Design the piece that guides a bench instrument's cover onto its base and then backs the cover's front edge. Heights are from the bench, depths from the cover's front face.

The cover's front wall is 3 mm plastic, flat over 360 mm of width, with its lower edge 54 mm up. It is lowered straight down by hand, and its nearest screws are 80 mm back. Behind the wall the base slopes down to the rear at 45 degrees. It is 1.5 mm mild steel, still uncoated when this piece goes on. Its upper face is 51 mm up at the wall's inner side and stays flat for 30 mm rearward.

A 100 N palm on the screen, which is tilted 27 degrees, pushes the cover back with 100 × sin 27 = 45 N. Allow half as much again, 68 N. Indoor use, wiped with a damp cloth. We build 300 a year.

The cover needs a guide while it comes down and a backing afterwards, because no screw holds its front edge. A strip with one bend does both.

It is 1.5 mm DC01 steel, laser cut and bent 45 degrees on the brake. Being mild steel like the base, it can be spot welded to it, which leaves no screw heads on the visible slope. Both are then powder coated together. The foot lies 16 mm along the slope, which gives the welds a flat seat.

The upright stands 0.3 mm behind the wall, so the cover slides past it yet soon finds support when pushed. It reaches 62 mm above the bench, 8 mm above the wall's lower edge. At 340 mm long it ends 10 mm short of the flat's end on each side, clear of the cover's round corners.

If 68 N acts along the top edge, the bend sees 68 × 11.2 / 128 = 6 MPa, which is little for this steel.

The part in build123d (millimetres):

```python
"""Front lip. Stands on the base's front slope (the chin), behind the cover's front wall: it guides the cover down and backs its lower edge."""

from math import cos, radians
from build123d import *

CHIN_Z = 52
CHIN_ANGLE = 45
ABS_T = 3
STEEL_T = 1.5
STEEL_R = 1.5
FRONT_CLEAT_L = 340
LIP_Z, LIP_FOOT, LIP_GAP = 62, 16, 0.3


def level(plane, y):
    """Height of a sloping plane at y."""
    return plane.origin.Z + (y - plane.origin.Y) * plane.y_dir.Z / plane.y_dir.Y


def strip(points, thickness, radii):
    """Section of a bent sheet that lies to the left of a line with rounded corners."""
    with BuildSketch() as section:
        with BuildLine():
            FilletPolyline(*points, radius=radii)
            offset(amount=thickness, side=Side.LEFT)
        make_face()
    return section.sketch


CHIN = Plane((0, 0, CHIN_Z)).rotated((-CHIN_ANGLE, 0, 0))

chin, y = CHIN.offset(STEEL_T), ABS_T + LIP_GAP
toe = y + LIP_FOOT * cos(radians(CHIN_ANGLE))
with BuildPart() as lip:
    with BuildSketch(Plane.YZ):
        add(strip([(y, LIP_Z), (y, level(chin, y)), (toe, level(chin, toe))], STEEL_T, STEEL_R + STEEL_T))
    extrude(amount=FRONT_CLEAT_L / 2, both=True)

result = lip.part
```
